We need the first gear after the motor in a small toy gearbox, 100,000 a year. It turns the drive through 90° and slows it 3.2 times.

It runs free on a fixed 2 mm steel pin between two steel walls. Measure along the pin from mid-gap: the walls are at -14.5 and +14.5. The motor's pinion has 10 teeth, module 0.5, shifted +0.3, 6.1 mm over the tips. Its axis crosses the pin square at +3.5, and its teeth lie 6.5 to 10.5 mm out from the pin; the motor shaft reaches in to 6 mm.

Your gear drives a 40-tooth wheel, module 0.5, shifted -0.3, on a parallel pin 12.5 mm away, four times slower again. That wheel's teeth lie from +2.3 to +5.3, and its 5.4 mm hub runs from there to the left wall.

The motor gives 0.8 mN m at 7,000 rpm and 2.2 mN m stalled. The gearbox is greased once, for life.

The ratios fix the teeth: 32 on the crown and 10 on the pinion beside it. I mould both in one piece of acetal, which runs well on steel. At stall the small pinion carries 2.2 × 3.2 / 2.5 mm = 2.8 N, under 10 MPa at the tooth root.

The crown teeth run from 7.5 to 9 mm radius, inside the motor pinion's length. Their disc ends at 9.2 mm, which leaves 0.6 mm to the next wheel's hub.

The motor pinion pushes the crown away, to the left. So the left hub runs to -14.45, within 0.05 mm of the wall, and bears on it when driven. That sets the depth of mesh, with no shim. A notch in that end sinks the gate's stub, so it cannot rub.

The right hub is 3.9 mm across, inside the pinion's tooth roots, so the teeth leave the mould endways. The bore is 2.1 mm and straight over its middle 12 mm; drafted lead-ins at both ends let the core pins out.

The model, in FreeCAD:

```python
"""Crown gear. It runs free on its pin. The teeth push it to the left, where its hub bears on the frame and so sets the depth of mesh."""

import math
import FreeCAD as App
import Part
from FreeCAD import Vector

DRAFT = 1
SLIM_DRAFT = 0.6
MODULE, BACKLASH, SHIFT, FACE = 0.5, 0.1, 0.3, 3
PINION_Z = 10
CROWN_Z = 32
SHAFT_D = 2
RUN = 0.1
CROWN_S = 0.3
MIDDLE_S = 2.3
CROWN_IN, CROWN_OUT, CROWN_DISC, HUB_D, SLIM_HUB_D, HUB_S, THRUST_S, JOURNAL_S = 7.5, 9, 1.5, 5.4, 3.9, 14.3, 14.45, 6
GATE_NOTCH = (2.8, 0.5)


def polar(r, angle):
    return Vector(r * math.cos(math.radians(angle)), r * math.sin(math.radians(angle)), 0)


def boss(d, start, end, draft=0):
    """A round feature along z, d across at its start."""
    long, foot, way = abs(end - start), Vector(0, 0, start), Vector(0, 0, end - start)
    tip = d / 2 - long * math.tan(math.radians(draft))
    return Part.makeCone(d / 2, tip, long, foot, way) if draft else Part.makeCylinder(d / 2, long, foot, way)


def tooth_line(count, shift, less=0):
    """Involute teeth, the first on +x; less comes off all round."""
    pitch, pressure = MODULE * count / 2, math.radians(20)
    base, root, tip = pitch * math.cos(pressure), pitch - MODULE * (1.25 - shift) - less, pitch + MODULE * (1 + min(shift, shift / 3)) - less
    thick = MODULE * (math.pi / 2 + 2 * shift * math.tan(pressure)) - BACKLASH / 2 - 2.4 * less

    def flank(r, centre, side):
        lean = math.acos(min(base / r, 1))
        return polar(r, centre + side * math.degrees(thick / 2 / pitch + math.tan(pressure) - pressure - math.tan(lean) + lean))

    middle, edges = (base + tip) / 2, []
    for k in range(count):
        here, following = 360 * k / count, 360 * (k + 1) / count
        edges += [
            Part.LineSegment(flank(root, here, -1), flank(base, here, -1)).toShape(),
            Part.Arc(*(flank(r, here, -1) for r in (base, middle, tip))).toShape(),
            Part.LineSegment(flank(tip, here, -1), flank(tip, here, 1)).toShape(),
            Part.Arc(*(flank(r, here, 1) for r in (tip, middle, base))).toShape(),
            Part.LineSegment(flank(base, here, 1), flank(root, here, 1)).toShape(),
            Part.LineSegment(flank(root, here, 1), flank(root, following, -1)).toShape(),
        ]
    return Part.Wire(edges)


def teeth(count, start, end, shift, draft):
    """A ring of teeth along z."""
    foot = tooth_line(count, shift).translated(Vector(0, 0, start))
    top = tooth_line(count, shift, (end - start) * math.tan(math.radians(draft))).translated(Vector(0, 0, end))
    return Part.makeLoft([foot, top], True, True)


def running_bore():
    """The long bearing of a gear that is free on its pin, with a drafted lead-in at each end."""
    return [
        boss(SHAFT_D + RUN, -JOURNAL_S, JOURNAL_S),
        boss(SHAFT_D + RUN, JOURNAL_S, HUB_S, draft=-SLIM_DRAFT),
        boss(SHAFT_D + RUN, -JOURNAL_S, -THRUST_S, draft=-SLIM_DRAFT),
    ]


def gate_notch(end):
    """It sinks the gate's stub below the end of a hub that seats or rubs."""
    wide, deep = GATE_NOTCH
    return Part.makeBox(300, wide, 2 * deep, Vector(0, -wide / 2, end - deep))


deep, slope = MODULE * 2.25 - 0.1, math.tan(math.radians(20))
root = MODULE * math.pi / 4 + 1.25 * MODULE * slope - BACKLASH
crown = boss(2 * CROWN_OUT + 0.4, CROWN_S, CROWN_S - CROWN_DISC, draft=DRAFT)
profile = Part.makePolygon([
    Vector(CROWN_IN, -root, CROWN_S),
    Vector(CROWN_IN, root, CROWN_S),
    Vector(CROWN_IN, root - deep * slope, CROWN_S + deep),
    Vector(CROWN_IN, deep * slope - root, CROWN_S + deep),
    Vector(CROWN_IN, -root, CROWN_S),
])
tooth = Part.Face(profile).extrude(Vector(CROWN_OUT - CROWN_IN, 0, 0))
crown = crown.multiFuse([tooth.rotated(Vector(0, 0, 0), Vector(0, 0, 1), 360 * k / CROWN_Z) for k in range(CROWN_Z)])
crown = crown.fuse(teeth(PINION_Z, CROWN_S, MIDDLE_S + FACE + 0.5, SHIFT, SLIM_DRAFT))
crown = crown.fuse(boss(SLIM_HUB_D, MIDDLE_S + FACE, HUB_S, draft=SLIM_DRAFT))
crown = crown.fuse(boss(HUB_D, CROWN_S - CROWN_DISC, -THRUST_S, draft=SLIM_DRAFT)).removeSplitter()
for cutter in running_bore():
    crown = crown.cut(cutter)
crown = crown.cut(gate_notch(-THRUST_S))

result = crown
Part.show(result)
```
